- Lid of an SFP+ plug's shielding case; clamps card and cable.
- Datum, mm: x from cage stop to nose, z up from underside.
- Cage: body 13.55 wide, top z 8.55; connector space 11.9 wide to z 5.4, from x 37.1.
- Lower half: seam z 4.5, stepping up to z 6 at the rear (step x −9.4 at its foot, −9.7 at its top; rear face there x −10.4); inner walls 11.9 apart; nose bridge from x 44.4, pocket beneath it z 6.5–7.6, to x 46.2; rear saddle 6.8 wide, x −9.8 to −7, top z 6.
- Two M1.6 screws, heads Ø2.8×0.8, at (−6.5, ±5.25); block sides y ±6.9.
- Card: 11.6 wide, top z 3.25, from x 17; wiring 9.2 wide, to z 5.2.
- Cable, axis z 6: sleeve 5.3 behind x −9; braid clamped to 4.4; hexagonal ferrule 5.25×4 from x −6.8, 90 N.
- Shield band: top z 8.45, 0.15 thick, x 3.8–11; front edge notched on top in a V, from y ±5.8 at x 11 to x 9.6; fingers flex inward back to x 0.2.
- Label: 28.6×11.2×0.05, centred x 26.9.
- Side label, across the seam on the −y side: 28.6×6.6×0.05, centred x 26.9, z 4.1.
- 200,000 a year, 0–70 °C, tools opening along z.

There is no room for screws beside the connector, so this lid hooks in at the nose and is screwed only at the rear. A tongue 0.9 mm thick reaches 1.4 mm under the bridge. Two ribs on it stand 0.04 mm higher than the pocket and crush as the lid shuts, which takes out the play that casting leaves.

The material is nickel-plated zinc, die cast to size. All hollows open downwards and all recesses upwards, so the die needs no side cores.

A lip, 11.7 mm wide, enters the lower half by 1.05 mm and covers the seam from inside. Four pips under it reach down to z 3.1, 0.15 mm past the card's top face, to clamp the card. A 1.0 mm card is commonly made to ±0.1 mm, so they bite by 0.05 to 0.25 mm; a reach of only 0.04 mm would leave a thin card up to 0.06 mm clear of the pips, and loose. The lip's underside, at z 3.45, stays 0.1 mm clear of a thick card, which would fill the whole gap under a lip at z 3.35. The pips taper by 20°, which leaves tips 0.35 mm across; at 40°, pips of this length would run out to points that casting does not fill.

The screw pockets are 3.8 mm wide. Round y 5.25 they would reach 7.15, past the block's side at 6.9, so they are left open there. Under the fingers the outside is sunk a further 0.2 mm, to let them flex.

CAD program (FreeCAD, mm):

```python
"""Upper shell."""

from math import cos, radians, tan

import FreeCAD as App
import Part
from FreeCAD import Vector

WIDTH, HEIGHT, LENGTH = 13.55, 8.55, 47.5
OPEN_X, OPEN_W, OPEN_H = 37.1, 11.95, 5.4  # clear width up to the top of the host's connector
SEAM, DRAFT, CORE_DRAFT, LEAST_DRAFT, EDGE_R, BODY_R = 4.5, 1, 2, 0.5, 0.25, 0.4
BLOCK_X, BLOCK_W, BLOCK_TOP, BLOCK_BOTTOM, REAR_DRAFT = -10.6, 13.8, 10.3, -1.4, 3
STEP_FOOT, STEP_TOP = -9.4, -9.7
LEDGE_X, LEDGE_TOP = -11.8, 1.9
BRIDGE_X, BRIDGE_Z, SEAM_R = 44.4, 6.5, 0.9
TONGUE_L, TONGUE_W, TONGUE_TOP = 1.4, 11.2, 7.5
WALL = 0.9
ROOM_X = -2
ROOM_W = 11.9
LIP_X = 13
RELIEF, THROAT_W, THROAT_TOP = 0.2, 10.6, 7.4  # room for the skirt's fingers to flex, and the narrower hollow inside it
PLAY = 0.1
RECESS = 0.1
SIDE_RECESS = 0.06
CRUSH, CRUSH_W, CRUSH_X, CRUSH_Y, TONGUE_RIB_Y = 0.04, 0.4, (20, 35.5), 5.3, 4.5  # ribs that yield as the shells are shut
LIP_GAP, PIP_BITE = 0.2, 0.15  # from the nominal card's top; the card's thickness varies by 0.1 either way
SCREW_X = -6.5
SCREW_Y = 5.25
SCREW_SEAT = 9.2
SCREW_D = 1.6
POCKET_D = 3.8
CABLE_Z = 6
BOOT_D = 5.3
SQUEEZE = 0.08
CLAMP_D = 4.4
CLAMP_X = -8.6
CLAMP_L = 1.7
SADDLE_W = 6.8
FERRULE_L = 4
CRIMP_AF = 5.25  # after crimping, with the bore closed to the clamp's size
FERRULE_X = CLAMP_X + CLAMP_L + PLAY
SKIRT_T, SKIRT_R, SKIRT_W, SKIRT_H, SKIRT_END, SKIRT_VEE, VEE_Y = 0.15, 0.6, 13.45, 8.35, 11, 9.6, 5.8
FINGER_ROOT = 3.6
SKIRT_Z = (HEIGHT - SKIRT_H) / 2
CARD_Z = 2.25
CARD_T = 1
CARD_SEAT = 9.5
CARD_TOP = CARD_Z + CARD_T
LABEL_X = 26.9
LABEL_L = 28.6
LABEL_R = 1.2
TOP_LABEL_W = 11.2

X, Y, Z = Vector(1, 0, 0), Vector(0, 1, 0), Vector(0, 0, 1)


def lean(height, angle=DRAFT):
    return abs(height) * tan(radians(angle))


def rear_x(z):
    """The x of the lower shell's leaning rear face at height z; the lid's rear face starts in line with it."""
    return BLOCK_X + (z - LEDGE_TOP) * tan(radians(REAR_DRAFT))


def edges_at(shape, z, axis):
    """The straight edges at height z that run along an axis."""
    return [
        e
        for e in shape.Edges
        if all(abs(v.Z - z) < 1e-5 for v in e.Vertexes) and abs(e.tangentAt(e.FirstParameter).dot(axis)) > 0.9999
    ]


def prism(points, direction):
    """A closed outline of points, extruded."""
    return Part.Face(Part.makePolygon([*points, points[0]])).extrude(direction)


def rectangle(x0, x1, width, z, corner):
    """A level rectangle, with round corners if asked."""
    y = width / 2
    if not corner:
        return Part.makePolygon([Vector(a, b, z) for a, b in [(x1, y), (x0, y), (x0, -y), (x1, -y), (x1, y)]])
    y -= corner
    centres = [(x1 - corner, y), (x0 + corner, y), (x0 + corner, -y), (x1 - corner, -y)]
    arcs = [Part.makeCircle(corner, Vector(a, b, z), Z, 90 * i, 90 * i + 90) for i, (a, b) in enumerate(centres)]
    edges = []
    for arc, following in zip(arcs, arcs[1:] + arcs[:1]):
        edges += [arc, Part.makeLine(arc.Vertexes[-1].Point, following.Vertexes[0].Point)]
    return Part.Wire(edges)


def pad(x0, x1, width, z0, z1, draft=CORE_DRAFT, corner=0.0, edge=0.0):
    """A drafted pad or pocket, full size at z0 and narrowing to z1, with round corners and a round top edge."""
    inset = lean(z1 - z0, draft)
    foot = rectangle(x0, x1, width, z0, corner)
    top = rectangle(x0 + inset, x1 - inset, width - 2 * inset, z1, corner - inset if corner else 0)
    p = Part.makeLoft([foot, top], True, True)
    if edge:
        p = p.makeFillet(edge, max(p.Faces, key=lambda f: f.CenterOfMass.z).Edges)
    return p


def side_view(points, width):
    """An outline of (x, z) points drawn across the plug."""
    return prism([Vector(x, -width / 2, z) for x, z in points], Vector(0, width, 0))


def barrel(x0, x1, width, z0, z1, top_r, bottom_r):
    """A length of both shells' outside, widest at the seam."""
    half = [(width / 2 - lean(z - SEAM), z) for z in (z0, SEAM, z1)]
    outline = [*half, *[(-y, z) for y, z in half[::-1]]]
    p = prism([Vector(x0, y, z) for y, z in outline], Vector(x1 - x0, 0, 0))
    p = p.makeFillet(top_r, edges_at(p, z1, X))
    return p.makeFillet(bottom_r, edges_at(p, z0, X))


def envelope():
    """The outside of both shells: rear block, relief under the fingers, seat of the skirt, body."""
    front, heights = SKIRT_END + PLAY, (BLOCK_BOTTOM - 1, SEAM, BLOCK_TOP + 1)
    label = [LABEL_X + side * (LABEL_L / 2 + PLAY) for side in (-1, 1)]
    p = barrel(LEDGE_X - 1, 1, BLOCK_W, BLOCK_BOTTOM, BLOCK_TOP, EDGE_R, EDGE_R)
    p = p.cut(side_view([*[(-lean(z - SEAM, LEAST_DRAFT), z) for z in heights], (2, heights[-1]), (2, heights[0])], BLOCK_W + 1))
    for x0, x1, sunk in [(-1, FINGER_ROOT, SKIRT_T + RELIEF), (FINGER_ROOT, front, SKIRT_T)]:
        p = p.fuse(barrel(x0, x1, SKIRT_W - 2 * sunk, SKIRT_Z + sunk, SKIRT_Z + SKIRT_H - sunk, SKIRT_R, SKIRT_R))
    # The side label's recess runs out at both edges, so that the dies need no slides
    for x0, x1, sunk in [(front, label[0], 0), (*label, SIDE_RECESS), (label[1], LENGTH + 1, 0)]:
        p = p.fuse(barrel(x0, x1, WIDTH - sunk, 0, HEIGHT, BODY_R, EDGE_R).translated(Vector(0, sunk / 2, 0)))
    vee = prism(
        [Vector(SKIRT_VEE + PLAY, 0, HEIGHT), Vector(front, -VEE_Y, HEIGHT), Vector(front, VEE_Y, HEIGHT)],
        Vector(0, 0, -WALL),
    )
    top_label = pad(*label, TOP_LABEL_W + 2 * PLAY, HEIGHT - RECESS, HEIGHT + 1, draft=0, corner=LABEL_R + PLAY)
    return p.fuse(vee).removeSplitter().cut(top_label)


def cradle(x0, x1, d, six_sided):
    # A length of the cable's bed, open downward
    half = d / 2 / cos(radians(30)) if six_sided else d / 2
    flare = half + lean(2, 3)
    left, right = Vector(x0, -half, CABLE_Z), Vector(x0, half, CABLE_Z)
    if six_sided:
        top = CABLE_Z + d / 2
        bed = Part.makePolygon([left, Vector(x0, -half / 2, top), Vector(x0, half / 2, top), right]).Edges
    else:
        bed = [Part.Arc(left, Vector(x0, 0, CABLE_Z + half), right).toShape()]
    bed += Part.makePolygon([right, Vector(x0, flare, CABLE_Z - 2), Vector(x0, -flare, CABLE_Z - 2), left]).Edges
    bed = Part.Face(Part.Wire(bed)).extrude(Vector(x1 - x0, 0, 0))
    return bed.common(pad(x0, x1, BLOCK_W, SEAM, SEAM + 5, DRAFT))


def slot(x, y, z, r):
    """The level outline of a slot across the plug, its round ends 4 apart."""
    return Part.Wire(
        [
            Part.makeCircle(r, Vector(x, y + 2, z), Z, 0, 180),
            Part.makeLine(Vector(x - r, y + 2, z), Vector(x - r, y - 2, z)),
            Part.makeCircle(r, Vector(x, y - 2, z), Z, 180, 360),
            Part.makeLine(Vector(x + r, y - 2, z), Vector(x + r, y + 2, z)),
        ]
    )


front, roof, tongue_z = BRIDGE_X - PLAY, HEIGHT - WALL, BRIDGE_Z + PLAY
rear = rear_x(CABLE_Z)
upper = side_view(
    [
        (rear, CABLE_Z + PLAY),
        (STEP_TOP + PLAY, CABLE_Z + PLAY),
        (STEP_FOOT + PLAY, SEAM),
        (front, SEAM),
        (front - lean(BLOCK_TOP + 1 - SEAM), BLOCK_TOP + 1),
        (rear + lean(BLOCK_TOP + 1 - CABLE_Z), BLOCK_TOP + 1),
    ],
    BLOCK_W + 1,
)
upper = upper.makeFillet(SEAM_R, [max(edges_at(upper, SEAM, Y), key=lambda e: e.CenterOfMass.x)])
p = envelope().common(upper).removeSplitter()
p = p.makeChamfer(0.2, edges_at(p, BLOCK_TOP, Y))

# A lip that enters the lower shell and closes the seam, and the hollow
nose = OPEN_W + 2 * lean(OPEN_H - SEAM, CORE_DRAFT)
p = p.fuse(pad(LIP_X, OPEN_X, ROOM_W - 2 * PLAY, SEAM, CARD_TOP + LIP_GAP))
for hollow in [
    pad(ROOM_X, SKIRT_END + WALL, THROAT_W, SEAM, THROAT_TOP, corner=0.6, edge=0.4),
    pad(SKIRT_END - 1, OPEN_X - WALL, CARD_SEAT + 0.3, CARD_TOP, roof, corner=0.6, edge=0.4),
    pad(OPEN_X - 2, OPEN_X + 1, CARD_SEAT - 0.8, CARD_TOP, CARD_TOP + 0.3),
    pad(OPEN_X, front + 1, nose, SEAM, tongue_z, corner=0.6),
    pad(OPEN_X, front - WALL, nose, SEAM, roof, corner=0.6, edge=0.4),
    pad(STEP_TOP - 2 * PLAY, CLAMP_X + CLAMP_L + PLAY, SADDLE_W + 2 * PLAY, SEAM, CABLE_Z + PLAY),
]:
    p = p.cut(hollow)
# The cable's bed: round for the sleeve, narrow on the braid, six-sided for the ferrule
for x0, x1, d, six_sided in [
    (LEDGE_X, ROOM_X + 1, CLAMP_D, False),
    (LEDGE_X, CLAMP_X, BOOT_D - SQUEEZE, False),
    (FERRULE_X - PLAY, FERRULE_X + FERRULE_L + 2 * PLAY, CRIMP_AF + PLAY, True),
]:
    p = p.cut(cradle(x0, x1, d, six_sided))

# The tongue hooks under the bridge, where two wedge ribs draw the seam shut; four pips clamp the card
tip, crest = BRIDGE_X + TONGUE_L, TONGUE_TOP + PLAY + CRUSH
p = p.fuse(pad(front - WALL / 2, tip, TONGUE_W, tongue_z, TONGUE_TOP))
rib = side_view([(front - PLAY, TONGUE_TOP), (tip - PLAY, TONGUE_TOP), (tip - WALL, crest), (front - PLAY, crest)], CRUSH_W)
for y in (TONGUE_RIB_Y, -TONGUE_RIB_Y):
    p = p.fuse(rib.translated(Vector(0, y, 0)))
pip_r, pip_h = CRUSH_W * 0.75, LIP_GAP + PIP_BITE
for x in CRUSH_X:
    for side in (-1, 1):
        p = p.fuse(Part.makeCone(pip_r, pip_r - lean(pip_h, 20), pip_h, Vector(x, side * CRUSH_Y, CARD_TOP + LIP_GAP), -Z))

# Open-sided pockets for the screw heads, and cored holes
pocket_h, hole_r, hole_h = BLOCK_TOP - SCREW_SEAT, SCREW_D / 2 + 0.25, SCREW_SEAT - SEAM
for side in (-1, 1):
    y = side * (SCREW_Y + 2)
    pocket = Part.makeLoft(
        [
            slot(SCREW_X, y, SCREW_SEAT, POCKET_D / 2),
            slot(SCREW_X, y, BLOCK_TOP, POCKET_D / 2 + lean(pocket_h, CORE_DRAFT)),
        ],
        True,
        True,
    )
    hole = Part.makeCone(hole_r, hole_r - lean(hole_h, 1.5), hole_h, Vector(SCREW_X, side * SCREW_Y, SEAM))
    p = p.cut(pocket).cut(hole)
result = p.removeSplitter()
Part.show(result)
```
